The rear handle of a small hand plane is wood, and one hidden rod through it holds it to the metal body. Distances run along the rod from the top of the body's boss.

- Boss: threaded M4, 7.3 mm deep.
- Handle: a 5 mm hole, with a seat for the nut 43 mm up.
- Nut: M4, blind, with 9 mm of thread starting at the seat.
- Pull on the rod: about 116 N from the hand, on top of the tightening.
- The wood shrinks over the years, and the owner must be able to take up 2 mm with the nut alone.
- Workshop air, out of sight; 500 a year.

The load is small: 116 N on the M4 stress area of 8.8 mm² is 13 MPa, so plain mild steel does. Bright 4 mm rod is already at thread size. It only needs cutting to length, threading at both ends and blackening against rust.

Length is the real question. The rod stands 6 mm in the boss, one and a half diameters, and ends short of the thread's bottom so that it doesn't jam there. It reaches 5.5 mm into the nut. With the 43 mm between them that makes 54.5 mm.

Each end is threaded for 8 mm. At the nut this leaves 2.5 mm of thread below the seat, and the nut has 3.5 mm of free depth above the rod's end. The owner can therefore take up the 2 mm. Both ends are chamfered 0.4 mm to start easily.

CAD program (FreeCAD, mm):

```python
"""Tote rod, along z. z = 0 is its lower end, 6 mm below the top of the boss."""

from math import cos, radians

import FreeCAD as App
import Part
from FreeCAD import Vector

BOSS_Z = 11
M4 = 4
TOTE_LEAN = 12
TOTE_NUT_Z = 66
CHAMFER = 0.4
NUT_L = 13
ROD_IN = 6
ROD_IN_NUT = 5.5
TOTE_SEAT = round((TOTE_NUT_Z - BOSS_Z) / cos(radians(TOTE_LEAN))) - NUT_L

rod = Part.makeCylinder(M4 / 2, ROD_IN + TOTE_SEAT + ROD_IN_NUT, Vector(0, 0, 0))
rod = rod.makeChamfer(CHAMFER, [e for e in rod.Edges if isinstance(e.Curve, Part.Circle)])

result = rod
Part.show(result)
```
